Job: carry fourteen magnets on a robot joint's shaft, close their magnetic circuit and pass on their torque. Lengths count forward from the shaft's shoulder.

- Shaft 22 mm, shoulder 24 mm. A 3 mm cross pin sticks out on both sides near the front; its exact place is yours to state.
- Magnets: 5 mm wide, 20 mm long, inner faces at radius 12.85, about 1.05 T, bonded on. Their rear ends lie at 1.6 mm, and something must stop their front ends.
- Behind the magnets a plastic ring, 1.3 mm thick with a 24.05 mm bore, chamfered 0.3 mm at its front end, needs centring and a face to bear on at 1.5 mm. The shaft's shoulder must not press on it.
- Peak torque 1.67 N m, both ways.
- Make 5,000 a year.

The part has to conduct flux, so it is mild steel, turned from tube and nickel plated. Seat and bore are cut in one chucking, which keeps the magnets true to the shaft.

The seat is 25.6 mm, leaving 0.05 mm for adhesive. Over a 22 mm bore that gives a 1.8 mm wall, which carries half a magnet's flux at 5 × 1.05 / 2 / 1.8 = 1.5 T.

A 26.8 mm shoulder at the front stops the magnets. A relief 1 mm wide and 0.15 mm deep beside it takes spare adhesive. At the rear, a 24 mm spigot 1.5 mm long centres the ring and stands 0.2 mm beyond it, so the shaft's shoulder meets steel.

Two slots across the front face take the cross pin: 3.05 mm wide and 2.2 mm deep. With its axis at 24 mm, the pin clears their bottoms by 0.1 mm, and its widest line lies 0.6 mm below the face, past the 0.3 mm lead-in. The yoke's bore can't pass a pin that sticks out, so the pin is driven in through the slots once the yoke sits on the shaft's shoulder. Each flank takes 1.67 / (2 × 0.0122) = 68 N.

CAD program (FreeCAD, mm):

```python
"""Rotor yoke. Back iron from z = 0 at the rear; the magnets stop against the shoulder at the front."""

import math

import FreeCAD as App
import Part
from FreeCAD import Vector

ROTOR_BORE = 22  # H7, for the host's shaft
YOKE_D = 25.6  # its wall carries the magnets' flux at 1.5 T
SHOULDER_D, SHOULDER_L = 26.8, 3
SPIGOT_D, SPIGOT_L, SPIGOT_ROOT_R = 24, 1.5, 0.2  # pilots the magnet spacer; its end face bears on the host's shaft shoulder
LEAD_IN, EDGE_BREAK = 0.3, 0.2
DRIVE_SLOT_W, DRIVE_SLOT_DEPTH = 3.05, 2.2  # for an ISO 2338 pin of 3 m6 in the host's shaft, which bears on the flanks
RELIEF_W, RELIEF_DEPTH = 1, 0.15  # at the shoulder; it takes spare adhesive
BOND = 0.05
MAGNET_L = 20
MAGNET_REAR = SPIGOT_L + 2 * BOND  # from the yoke's rear face
SHOULDER_AT = MAGNET_REAR + MAGNET_L
YOKE_L = SHOULDER_AT + SHOULDER_L

bore_r, spigot_r, yoke_r, shoulder_r = ROTOR_BORE / 2, SPIGOT_D / 2, YOKE_D / 2, SHOULDER_D / 2
relief_r = yoke_r - RELIEF_DEPTH

# Half section, from the spigot's root round to the spigot
outline = Part.makePolygon([Vector(r, 0, z) for r, z in (
    (spigot_r + SPIGOT_ROOT_R, SPIGOT_L),
    (yoke_r, SPIGOT_L),
    (yoke_r, SHOULDER_AT - RELIEF_W),
    (relief_r, SHOULDER_AT - RELIEF_W),
    (relief_r, SHOULDER_AT),
    (shoulder_r, SHOULDER_AT),
    (shoulder_r, YOKE_L - EDGE_BREAK),
    (shoulder_r - EDGE_BREAK, YOKE_L),
    (bore_r + LEAD_IN, YOKE_L),
    (bore_r, YOKE_L - LEAD_IN),
    (bore_r, LEAD_IN),
    (bore_r + LEAD_IN, 0),
    (spigot_r - EDGE_BREAK, 0),
    (spigot_r, EDGE_BREAK),
    (spigot_r, SPIGOT_L - SPIGOT_ROOT_R),
)])
k = SPIGOT_ROOT_R * (1 - math.sqrt(0.5))
root = Part.Arc(
    Vector(spigot_r, 0, SPIGOT_L - SPIGOT_ROOT_R),
    Vector(spigot_r + k, 0, SPIGOT_L - k),
    Vector(spigot_r + SPIGOT_ROOT_R, 0, SPIGOT_L),
).toShape()
section = Part.Face(Part.Wire(outline.Edges + [root]))
yoke = section.revolve(Vector(0, 0, 0), Vector(0, 0, 1), 360)

# Drive slot across the front, its lead-in flanks carried on past the front face
w = DRIVE_SLOT_W / 2
slot = Part.Face(Part.makePolygon([Vector(-SHOULDER_D, y, z) for y, z in (
    (-w - 2 * LEAD_IN, YOKE_L + LEAD_IN),
    (-w, YOKE_L - LEAD_IN),
    (-w, YOKE_L - DRIVE_SLOT_DEPTH),
    (w, YOKE_L - DRIVE_SLOT_DEPTH),
    (w, YOKE_L - LEAD_IN),
    (w + 2 * LEAD_IN, YOKE_L + LEAD_IN),
    (-w - 2 * LEAD_IN, YOKE_L + LEAD_IN),
)]))
yoke = yoke.cut(slot.extrude(Vector(2 * SHOULDER_D, 0, 0)))

result = yoke
Part.show(result)
```
